An upright shaft takes the drive of a toy robot down to a pinion on a rack. Heights are from the underside of the chassis, and everything is on one axis.

- Two bronze bushes, 2.04 mm bore: from -9.0 to -6.0 and from -1.5 to 1.5.
- A plastic hub that must turn with the shaft: 1.96 mm bore, from 1.6 to 5.5.
- A gear that turns freely on it: 2.15 mm bore, top face at 9.3. The shaft must keep it from rising.
- The plastic rack pinion: 1.76 mm blind bore, from -9.2 down to -13.1, pressed on last from below.

The shaft is put in from above, through gear, hub and bushes. A wheel passes above 9.6, 2.2 mm from the axis at its nearest. The most it carries is 17 N mm and 3.2 N sideways at the pinion's teeth, 11.6 below the datum. 200,000 a year.

A pin with a head at one end, in this quantity, is a cold-headed part: wire of C10C, upset in one blow, with no turning waste. Nickel plating keeps it from rusting.

The body is 2 mm, which leaves 0.04 mm in the bushes. The head, 3.4 mm across and 0.8 mm high, sits on the gear and holds it down. Its edge stays 0.5 mm inside the passing wheel.

The lowest 3.9 mm is reduced to 1.8 mm. This end has to pass both bushes on its way in, and its knurl would score them at full size. A short cone leads to the 2 mm body, and a 0.3 mm chamfer starts the pinion. A second knurl grips the hub.

Strength is no concern: 3.2 N acting 2.6 mm beyond the lower bush gives 8.3 N mm, or about 15 MPa in the 1.8 mm end. The torque of 17 N mm adds about 15 MPa of shear there. Together they count as about 30 MPa, and this steel yields at 200 MPa or more.

The model, in FreeCAD:

```python
"""Output shaft, head up. Its lower end is on z = 0, which lies 13.1 below the underside of the chassis. The knurls are not drawn."""

import FreeCAD as App
import Part
from FreeCAD import Vector

PLAY = 0.2  # height of the cone between the thinner end and the body
PITCH_Z = 25
GROOVE_DEPTH = 2
RACK_TOP = PITCH_Z - GROOVE_DEPTH - 1.6
ROBOT_Z = 30
SHAFT_D, SHAFT_TIP, SHAFT_HEAD, SHAFT_HEAD_HEIGHT, SHAFT_END = 2, 1.8, 3.4, 0.8, -13.1
RACK_PINION_TOP = RACK_TOP - ROBOT_Z - 0.6
FACE = 2.5
GEAR_Z = 6.8  # underside of the lowest wheels
TIP_LENGTH = RACK_PINION_TOP - SHAFT_END
SHAFT_LENGTH = GEAR_Z + FACE - SHAFT_END
SHAFT_PROFILE = [(0, 0), (SHAFT_TIP / 2 - 0.3, 0), (SHAFT_TIP / 2, 0.3), (SHAFT_TIP / 2, TIP_LENGTH), (SHAFT_D / 2, TIP_LENGTH + PLAY),
                 (SHAFT_D / 2, SHAFT_LENGTH), (SHAFT_HEAD / 2, SHAFT_LENGTH),
                 (SHAFT_HEAD / 2, SHAFT_LENGTH + SHAFT_HEAD_HEIGHT - 0.3), (SHAFT_HEAD / 2 - 0.3, SHAFT_LENGTH + SHAFT_HEAD_HEIGHT), (0, SHAFT_LENGTH + SHAFT_HEAD_HEIGHT)]

points = [Vector(x, 0, z) for x, z in SHAFT_PROFILE]
profile = Part.Face(Part.makePolygon(points + points[:1]))
shaft = profile.revolve(Vector(0, 0, 0), Vector(0, 0, 1), 360)

result = shaft
Part.show(result)
```
